This is the lower member of a cargo bike's rear carrier, on both sides. Sizes are from the rear axle's middle: ahead (minus is behind), out, up.

Below it are 8 mm aluminium plates, 84.5 to 92.5 out, with upper edges 44 up: axle plates from -68 to 30 and footboard lugs from -186 to -134. Each footboard is bolted to both. In front a 38 mm wide tab on the centre line, 316 to 320 ahead, ends 315 up. From above, 14 mm posts aim at (-180, 84, 52), (-26, 84, 52), (146, 80, 251) and (318, 17, 323). Each seatstay, 32 × 20 mm, rises from (60, 79.5, 88) to (139, 79.5, 214) and must stay clear.

Children weigh 640 N, on the seat above or on one footboard, centred 172 out. The carrier is welded, heat-treated and used outdoors. 3,000 bikes a year.

The plates it is welded to are aluminium, so I choose 6061 tube, bent soft and aged with the carrier. One tube does both sides: it runs forward past the axle, climbs behind the seatstay, goes on to the nose, crosses over the tab and returns. That ties left to right without a joint. All six bends have a 36 mm radius, so one die makes them, and the seatstay is cleared by about 5 mm.

The size is 16 × 2 mm. The hardest case is a child standing over one rear lug: 640 N × 88 mm = 56 Nm of twist. If the tube took it all, the shear would be 56,000 × 8 / 4,400 = 102 MPa, against about 139 MPa at yield. The same load bends the tube over the 66 mm between lug and axle plate. The footboard, bolted to both, keeps them from tipping, so the moment is 640 N × 33 mm = 21 Nm at most, and the stress 21,000 × 8 / 2,200 = 77 MPa. Together that is √(77² + 3 × 102²) = 193 MPa, against about 240 MPa at yield.

The posts would be sealed by their welds, so 3 mm holes under their feet vent them into this tube. Its rear ends stay open for welding, oven and quench.

The model, in CadQuery:

```python
"""Carrier strut.

Points are x ahead of the rear axle, y to the left and z up from the floor; the axle is 341 up.
The solid is built in the tube's own axes, from its right rear end.
"""

import cadquery as cq

SIDES = (-1, 1)
X = cq.Vector(1, 0, 0)
Y = cq.Vector(0, 1, 0)
VENT_D = 3  # every tube that its welds close is vented, for welding, oven and quench


def flip(point, side=1):
    """A point of the right side, on the given side."""
    p = cq.Vector(point)
    return cq.Vector(p.x, -side * p.y, p.z)


def towards(a, b, x):
    """The point at x on the line from a to b."""
    return a + (b - a) * ((x - a.x) / (b.x - a.x))


def both_sides(points):
    return [*points, *(flip(p) for p in reversed(points))]


HOOP_Y = 75
HOOP_Z = 707
HOOP_NOSE = 318
STRUT_D, STRUT_Y, STRUT_Z = 16, 84, 393
STRUT_KNEE, STRUT_NOSE = cq.Vector(122, -84, 582), cq.Vector(HOOP_NOSE, -55, 664)
STRUT_WALL = 2
STRUT_RADIUS = 36
STRUT_POINTS = both_sides([(-196, -STRUT_Y, STRUT_Z), (0, -STRUT_Y, STRUT_Z), STRUT_KNEE, STRUT_NOSE])

# The tube's own axes: z forward along its first leg, x up, the way its first bend turns
STRUT_PLANE = cq.Plane(origin=(-196, -STRUT_Y, STRUT_Z), xDir=(0, 0, 1), normal=(1, 0, 0))

# Each link: its point on the hoop, its point on the strut, and the strut's direction there
REAR_UPRIGHT = ((-280, -HOOP_Y, HOOP_Z), (-180, -STRUT_Y, STRUT_Z), X)
MIDDLE_UPRIGHT = ((-102, -HOOP_Y, HOOP_Z), (-26, -STRUT_Y, STRUT_Z), X)
FRONT_UPRIGHT = ((106, -HOOP_Y, HOOP_Z), towards(STRUT_KNEE, STRUT_NOSE, 146), STRUT_NOSE - STRUT_KNEE)
NOSE_POST = ((HOOP_NOSE, -17, HOOP_Z), (HOOP_NOSE, -17, STRUT_NOSE.z), Y)


def vent(point, way):
    """A hole in the tube's wall, that way from a point of its axis."""
    start, end = (
        STRUT_PLANE.toLocalCoords(point + way.normalized() * r)
        for r in (STRUT_D / 2 + 1, STRUT_D / 2 - STRUT_WALL - 1)
    )
    return cq.Solid.makeCylinder(VENT_D / 2, (end - start).Length, start, end - start)


def vents_under(*links):
    """Holes in the tube's wall that the end of each link covers, on both sides."""
    holes = []
    for far, near, direction in links:
        point, run = cq.Vector(near), direction.normalized()
        way = cq.Vector(far) - point
        lean = run * way.dot(run)
        foot = point + lean * (STRUT_D / 2 / (way - lean).Length)
        holes += [vent(flip(foot, s), flip(way - lean, s)) for s in SIDES]
    return holes


STRUT_VENTS = vents_under(REAR_UPRIGHT, MIDDLE_UPRIGHT, FRONT_UPRIGHT, NOSE_POST)  # its ends are plugged after coating

path = cq.Wire.makePolygon(
    [STRUT_PLANE.toLocalCoords(cq.Vector(p)) for p in STRUT_POINTS]
).fillet(STRUT_RADIUS)

result = (
    cq.Workplane("XY")
    .circle(STRUT_D / 2)
    .circle(STRUT_D / 2 - STRUT_WALL)
    .sweep(path)
)

for hole in STRUT_VENTS:
    result = result.cut(cq.Workplane(obj=hole))
```
